Aluminium supports inside a servo need lining where two steel parts stand in them: a fixed dowel of 2 mm m6, which pushes sideways with about 305 N at stall, and a 1.98 mm journal turning at up to 1,140 rpm. Both seats are 4.4 mm across and 2.0 mm deep, and one of them has only a narrow ledge for a floor, round a 4 mm hole. Gears rest on the lining's upper end, one of them at up to 4,170 rpm, and must stay 0.2 mm clear of the aluminium. With two in each servo, 60,000 are used a year, greased at assembly.

One bush serves both places. Phosphor bronze takes the dowel's pressure, 305 / (2 × 2) = 76 MPa for seconds, and lets journal and gears run on it in grease. It is turned from hard-drawn bar, reamed and parted off.

At 4.42 mm it is 0.02 mm tight in its seat. The 2.00 mm bore holds the m6 dowel with a push fit that can be undone, and gives the journal 0.02 mm of play. As pressing closes the bore a little, it is reamed again in place.

The length of 2.2 mm makes it stand 0.2 mm out of its seat, so its own end is the thrust face and no separate washer is needed. Both outer rims have a 0.15 mm chamfer to start the press fit, and the bore is countersunk by as much at the top, where the pin and shaft enter. Over the 4 mm hole the lower chamfer leaves the bush a ring only (4.12 − 4.00) / 2 = 0.06 mm wide to stand on, which the press can crush. The punch therefore sets the depth, not the ledge. It is 6 mm across, with a recess 4.6 mm wide and 0.2 mm deep for the bush's end, and stops on the aluminium round the seat, so it can't push the bush in too far. The same punch serves both seats.

The part in FreeCAD (millimetres):

```python
"""Deck bush."""

import FreeCAD as App
import Part
from FreeCAD import Vector

EDGE = 0.15  # small broken edges
PIN_D = 2
DECK_BUSH_D = 4.4
DECK_BUSH_L = 2.2  # the punch's recess keeps 0.2 of it out of the seat
DECK_BUSH_TIGHT = 0.02

bush = Part.makeCylinder((DECK_BUSH_D + DECK_BUSH_TIGHT) / 2, DECK_BUSH_L)
bush = bush.makeChamfer(EDGE, [e for e in bush.Edges if isinstance(e.Curve, Part.Circle)])

bore = Part.makeCylinder(PIN_D / 2, DECK_BUSH_L)
sink_r = PIN_D / 2 + EDGE
countersink = Part.makeCone(0, sink_r, sink_r, Vector(0, 0, DECK_BUSH_L - sink_r))
bush = bush.cut(bore).cut(countersink)

result = bush
Part.show(result)
```
